When a guide block is taken out of its rail, its balls must not fall out. On each side this part holds in two rows at once.

From the block's centre line, and from the height midway between the rows:
- Balls of 3.175 mm run at 21 mm out, 3 above and 3 below. They must not rub on the part in use.
- The rail's wall is recessed to 23.4 mm between the rows.
- The end caps' outer faces are 68 mm apart. Each has a post, 2.2 mm across, at 18 mm out, in a seat 0.9 deep and 4.5 wide that is open to the side. A flat plate later covers the seat.
- It must go on by hand, after the balls.
- It carries only the balls' weight and handling knocks.

A block needs two, which makes 20,000 a year.

Only a thin strip fits between the balls and the recess. I stamp it from 0.5 mm stainless 304, and it lies from 22.5 to 23 mm out, 0.4 clear of the rail.

Its width decides whether it holds the balls or rubs on them. At 4.4 mm its edges pass 0.11 mm from them. The 4.5 mm seats let it shift by 0.05 either way, so it still runs clear, and a loose ball can't get past the edge.

Both ends fold inward as legs, with an inner radius of 0.5 mm, and end in 2.3 mm eyes. The strip is springy enough for the legs to be spread over the 2.2 mm posts by hand. They are 67.6 mm apart over their outer faces, so each lies 0.2 mm below the cap's surface with as much room behind it. The cover plate then keeps the eyes on their posts, and no fastener is needed.

CAD program (CadQuery, mm):

```python
"""Ball retainer.

x counts outward from the strip's inner face, which lies 22.5 mm from the block's centre line,
y along the rail from the block's middle, and z upward from midway between the rows.
"""

import cadquery as cq

BLOCK_L = 54
PLATE_T = 7
INNER_L = BLOCK_L + 2 * PLATE_T  # over the end caps' outer faces
KEEPER_X, KEEPER_T, KEEPER_W, KEEPER_R = 22.5, 0.5, 4.4, 0.5
KEEPER_POST_X = 18
KEEPER_EYE_D = 2.3
KEEPER_SEAT = 0.9
KEEPER_SPAN, KEEPER_LEG = INNER_L - KEEPER_SEAT, KEEPER_X - KEEPER_POST_X

y, tip, t = KEEPER_SPAN / 2, -KEEPER_LEG - KEEPER_W, KEEPER_T
y_in, y_out = y - t / 2, y + t / 2
r_in, r_out = KEEPER_R, KEEPER_R + t

strip = (
    cq.Workplane("XY")
    .moveTo(tip, -y_out)
    .lineTo(t - r_out, -y_out)
    .tangentArcPoint((r_out, r_out))
    .lineTo(t, y_out - r_out)
    .tangentArcPoint((-r_out, r_out))
    .lineTo(tip, y_out)
    .lineTo(tip, y_in)
    .lineTo(-r_in, y_in)
    .tangentArcPoint((r_in, -r_in))
    .lineTo(0, r_in - y_in)
    .tangentArcPoint((-r_in, -r_in))
    .lineTo(tip, -y_in)
    .close()
    .extrude(KEEPER_W, both=True)
)

outline = (
    cq.Workplane("XZ")
    .slot2D(2 * KEEPER_LEG + KEEPER_W, KEEPER_W)
    .moveTo(-KEEPER_LEG, 0)
    .circle(KEEPER_EYE_D / 2)
    .extrude(INNER_L, both=True)
)

result = strip.intersect(outline)
```
